In each ankle of a 34 kg walking robot, the foot hangs on two roll pins, one ahead of the joint and one behind. This part ties one pin's bearing to the foot. The hardened pin is 8 mm thick, lies 34 mm above the foot plate's flat top and stands 8 mm out of the end face of the ankle's cross. It turns ±20° in a flanged plain bush, 10 mm outside and 7.5 mm long, whose 15 × 1 mm rim faces the cross with 0.1 mm of float. Measured from that end face, the foot's cover leaves 10.6 mm along the pin, and 21 mm to each side of it. At worst the foot pushes up with 1,000 N, and the cross pushes along the pin with 1,560 N. The part must be released from below, through the 8 mm foot plate. We need 200 a year for dry indoor use.

The thrust along the pin governs: 1,560 N × 34 mm = 53 N m at the base. Rim and float take 1.1 mm of the 10.6, so an 8 mm plate fits with 1.5 mm to spare. I mill it from 7075-T6 and anodise it.

The head has a radius of 11.5 mm round a 10 mm bore, which leaves 6.5 mm of metal round the bush. The sides run straight down to a base 23 mm wide. Less its two screw holes, that section has a modulus of 239 mm³ and sees 222 MPa, under half the alloy's yield.

Two M4 threads, 9 mm deep, rise from the base at 6.5 mm to each side of the pin, in the middle of the thickness. They let the screws come from under the foot. Each screw has only 4 mm of lever to the base's edge, so it takes 53/(2 × 0.004) = 6.6 kN. That asks for class 12.9.

The model, in CadQuery:

```python
"""Ankle seat, drawn as the front one. The origin is the ankle's middle, on the pin's axis: x runs forward along the pin, the cross's end face is x = 45, and the foot plate's top is z = -34."""

import cadquery as cq

THREAD_SIZE, THREAD_PITCH, THREAD_DEPTH = 4, 0.7, 9  # ISO 262
CROSS_HALF = 45
CROSS_FLOAT = 0.1
BUSH_DIA = 10
BUSH_RIM = 1
SEAT_THICK, SEAT_RADIUS, SEAT_SCREWS = 8, 11.5, 6.5
ANKLE_HEIGHT, SOLE, FOOT_PLATE = 46, 4, 8


def tap(size, pitch, depth):
    """A blind thread, upwards from the origin; the tap drill goes three pitches deeper."""
    core, floor = (size - pitch) / 2, depth + 3 * pitch
    return (
        cq.Workplane("XZ")
        .polyline([(0, -0.5), (size / 2, -0.5), (size / 2, depth), (core, depth), (core, floor), (0, floor + 0.6 * core)])
        .close()
        .revolve(360, (0, 0), (0, 1))
    )


CROSS_SEAT = CROSS_HALF + CROSS_FLOAT + BUSH_RIM  # inner face of a roll bush's seat
ANKLE_SEAT = ANKLE_HEIGHT - SOLE - FOOT_PLATE

seat = (
    cq.Workplane("YZ", origin=(CROSS_SEAT, 0, 0))
    .moveTo(-SEAT_RADIUS, -ANKLE_SEAT)
    .lineTo(SEAT_RADIUS, -ANKLE_SEAT)
    .lineTo(SEAT_RADIUS, 0)
    .threePointArc((0, SEAT_RADIUS), (-SEAT_RADIUS, 0))
    .close()
    .extrude(SEAT_THICK)
    .faces("<X")
    .workplane(origin=(0, 0, 0))
    .hole(BUSH_DIA)
)

thread = tap(THREAD_SIZE, THREAD_PITCH, THREAD_DEPTH)
for y in (-SEAT_SCREWS, SEAT_SCREWS):
    seat = seat.cut(thread.translate((CROSS_SEAT + SEAT_THICK / 2, y, -ANKLE_SEAT)))

result = seat
```
